A fixed ring between a toy's winding knob and its tail wall. Sizes are along the knob's axis from the wall's outer face, outward positive.

- The wall is up to 1.6 mm thick and made of two halves that close on the axis. Its opening is 10.1 mm across, with two flats 9.1 mm apart.
- The knob's hub, 5.1 mm thick, turns through the ring. The knob's rim, 16.8 mm across, turns at +2.8.
- A 2 mm shaft carries the knob. Its last bearing is at -18.5.
- A child may push the knob sideways with 70 N at about +5.3. The ring must take that before the shaft bends.
- It must not turn with the knob.
- It is always wet; 100,000 a year.

Without this ring, 70 N on the knob acts 5.3 + 18.5 = 23.8 mm from the shaft's bearing. In a 2 mm shaft that is 70 x 23.8 / 0.785 = 2100 MPa, and it bends. The ring's 5.7 mm bore lets the hub run free, but catches it after 0.3 mm and passes the load to the tail wall.

A spigot 10 mm across, with flats 9 mm apart, fits the opening and keeps the ring from turning. The two wall halves close round it, and the knob keeps it from sliding out, so it needs no screw or glue. The narrow bore is in the flange only; the spigot is opened to 6.8 mm.

The flange is 19.2 mm across and covers the opening. Its face ends at +2.6, which leaves 0.2 mm to the knob. A rounded tab, 4 mm wide, stands out at one side. The ring is ABS, injection moulded and parted through flange and tab.

The model, in FreeCAD:

```python
"""Collar. The back of its flange lies on z = 0, which is 0.8 outside the wall's outer face; z points outward.
TAIL_Y (that outer face), COLLAR_Y (z = 0) and SPIGOT_Y (the spigot's end) are measured from the toy's shoulder axis."""

import math

import FreeCAD as App
import Part
from FreeCAD import Vector

TAIL_Y = 49.5
COLLAR_BORE = 5.7
COLLAR_D, COLLAR_Y, COLLAR_T, COLLAR_STEP_D, COLLAR_LIP_D, COLLAR_LIP_T = 19.2, 50.3, 1.8, 17.6, 18, 0.7
TAB_R, TAB_W, TAB_T, TAB_ANGLE = 11.7, 4, 1.1, 28
SPIGOT_D, SPIGOT_FLATS, SPIGOT_Y, SPIGOT_BORE = 10, 9, 47.7, 6.8

step = COLLAR_Y - (TAIL_Y - 0.05)
spigot_end = SPIGOT_Y - COLLAR_Y
lip_z = COLLAR_T - COLLAR_LIP_T

flange = Part.makeCylinder(COLLAR_D / 2, lip_z)
lip = Part.makeCone(
    COLLAR_LIP_D / 2,
    COLLAR_LIP_D / 2 - COLLAR_LIP_T * math.tan(math.radians(15)),
    COLLAR_LIP_T,
    Vector(0, 0, lip_z),
)

tab = Part.makeBox(TAB_R, TAB_W, TAB_T, Vector(0, -TAB_W / 2, lip_z + 0.4 - TAB_T))
tab = tab.makeFillet(1, [e for e in tab.Edges if e.BoundBox.ZLength > TAB_T / 2])
tab.rotate(Vector(0, 0, 0), Vector(0, 0, 1), 180 + TAB_ANGLE)

shoulder = Part.makeCylinder(COLLAR_STEP_D / 2, step, Vector(0, 0, -step))

spigot_length = -step - spigot_end
spigot = Part.makeCylinder(SPIGOT_D / 2, spigot_length, Vector(0, 0, spigot_end))
spigot = spigot.common(
    Part.makeBox(SPIGOT_FLATS, 2 * SPIGOT_D, spigot_length, Vector(-SPIGOT_FLATS / 2, -SPIGOT_D, spigot_end))
)

collar = flange.multiFuse([lip, tab, shoulder, spigot]).removeSplitter()
collar = collar.cut(Part.makeCylinder(SPIGOT_BORE / 2, 5, Vector(0, 0, -5)))
collar = collar.cut(Part.makeCylinder(COLLAR_BORE / 2, 10, Vector(0, 0, -5)))

result = collar.removeSplitter()
Part.show(result)
```
